A drone's landing leg swings on a fixed steel shaft between two side plates. Something has to keep the leg in the middle.

- Shaft: 6.94 mm diameter; the plates are phenolic laminate, and their inner faces are 51 mm apart.
- The leg's hub is cast aluminium, 20 mm wide, with a round end face of 11.3 mm diameter on each side. One part goes on each side of it.
- Total end play: 0.4 to 0.8 mm.
- The leg swings 70° at each takeoff and landing.
- Side thrust: up to 40 N along the shaft.
- Dust, no lubrication, no upkeep.
- Two per leg and two legs on each aircraft, so 12,000 a year.

This is a spacer that is free to turn, so either end may rub: one on the hub, the other on the plate. It is turned from acetal rod, bored and parted off with clean, square ends. Acetal slides dry on metal and on laminate and does not mind dust.

The plates leave (51 - 20) / 2 = 15.5 mm on each side. The sleeve is 15.2 mm long, which gives 0.6 mm of end play over the pair, in the middle of the range. That leaves 0.2 mm either way for two sleeves, the hub and the plates together. A saw can stray that far on a single cut, so the sleeves are parted off on a lathe to 15.2 ± 0.05 mm: the pair takes 0.1 mm and leaves 0.1 mm for the rest.

The outside is 10 mm, inside the hub's 11.3 mm face, so the sleeve bears over its whole ring. With a 1.25 mm wall the bore is 7.5 mm and hangs loose on the shaft: the leg's own bore carries the load, and the sleeve takes only thrust. That is 40 N on 34 mm², or 1.2 MPa, which is light for acetal.

The model, in CadQuery:

```python
"""Leg sleeve."""

import cadquery as cq

BASE_W = 51
YOKE_W = 20


def tube(d, wall, length):
    return cq.Workplane("XY").circle(d / 2).circle(d / 2 - wall).extrude(length)


SLEEVE = (10, 1.25, (BASE_W - YOKE_W) / 2 - 0.3)

result = tube(*SLEEVE)
```
